Join the positive ends of two 18650 cells and bring their current, 15 A together for two minutes, down to a circuit board. The datum is midway between the cells' axes, level with the faces of their 8 mm caps. The axes are at x ±10 mm. Round each cap lies an insulating washer with a 10 mm hole that stands 0.05 mm above the cap and covers the can's negative rim. The cell holder leaves a band 12 mm high across the ends and a 20 mm wide gap downwards. The board's top is 12.9 mm below the axes and it is 1.57 mm thick; its two slots, 6.8 x 0.8 mm, are at x ±5.5 mm, 0.45 mm out from the caps. Both weld electrodes press from the outside, and the board joint is soldered. Four per module make 120,000 a year.

The strip must weld to steel, solder to copper and carry 15 A. Nickel silver, 0.3 mm thick, does all three; copper would conduct the weld's heat away. A die dimples it, then blanks it.

- The bar is 28 x 10 mm, so it fits the holder's band with 1 mm above and below.
- Four dimples per cell, 0.3 mm high and 1.2 mm across the tip, reach past the washer to the cap. The strip stays clear of the washer, and the weld current gathers at the tips.
- A slit of 6 x 0.8 mm in each end separates the two electrodes, so more of the current goes through the cap instead of along the strip.
- An 18 mm tail leads down, and its edge between the tabs rests on the board.
- Two 6 mm tabs pass through the slots and stand 1 mm out below for solder. They carry 15 / (2 x 6 x 0.3) = 4.2 A/mm², acceptable in tabs under 3 mm long that pass their heat to the board.

CAD program (CadQuery, mm):

```python
"""Positive strip.
Origin: midway between the cells' axes, on the strip's outer face, 0.6 mm out from the caps; +y is up and +z points to the cells."""

import cadquery as cq

height = 43
mid = height / 2
board_z = 7
board_t = 1.57
board_top = board_z + board_t
cell_x = 10
strip_t, strip_l, strip_h, tail_w, slit = 0.3, 28, 10, 18, (6, 0.8)
minus_tab_x = 4.2
plus_tab_x = 5.5
tab_w = 6
dimple_d, dimple_h, dimple_pitch = 1.2, 0.3, (2.8, 4.4)  # weld spots that reach through the washer to the cap
dimples = [(x + i * dimple_pitch[0] / 2, j * dimple_pitch[1] / 2) for x in (-cell_x, cell_x) for i in (-1, 1) for j in (-1, 1)]


def strip_outline(tab_x):
    """A strip's corners: x, y and radius."""
    shoulder, end, root = board_top - mid, board_z - mid - 1, strip_l / 2 - slit[0]
    half = [(strip_l / 2, strip_h / 2, 1), (strip_l / 2, slit[1] / 2, 0.3), (root, slit[1] / 2, 0.3), (root, -slit[1] / 2, 0.3), (strip_l / 2, -slit[1] / 2, 0.3), (strip_l / 2, -strip_h / 2, 1),
            (tail_w / 2, -strip_h / 2, 1), (tail_w / 2, shoulder, 0.2), (tab_x + tab_w / 2, shoulder, 0.2), (tab_x + tab_w / 2, end, 0.5), (tab_x - tab_w / 2, end, 0.5), (tab_x - tab_w / 2, shoulder, 0.5)]
    return half[::-1] + [(-x, y, r) for x, y, r in half]


def make_strip(tab_x=minus_tab_x):
    """A bar with slit weld ends across a pair of cells, and a tail with two tabs for the board."""
    corners = strip_outline(tab_x)
    strip = cq.Workplane("XY").polyline([c[:2] for c in corners]).close().extrude(strip_t)
    for radius in (1, 0.5, 0.3, 0.2):
        edges = [
            strip.edges(cq.selectors.NearestToPointSelector((x, y, strip_t / 2))).val()
            for x, y, r in corners
            if r == radius
        ]
        strip = strip.newObject(edges).fillet(radius)
    return strip


cone = cq.Solid.makeCone(dimple_d / 2 + dimple_h, dimple_d / 2, dimple_h)
cones = cq.Workplane("XY").pushPoints(dimples).eachpoint(lambda loc: cone.moved(loc))

result = make_strip(plus_tab_x).union(cones.translate((0, 0, strip_t))).cut(cones)
```
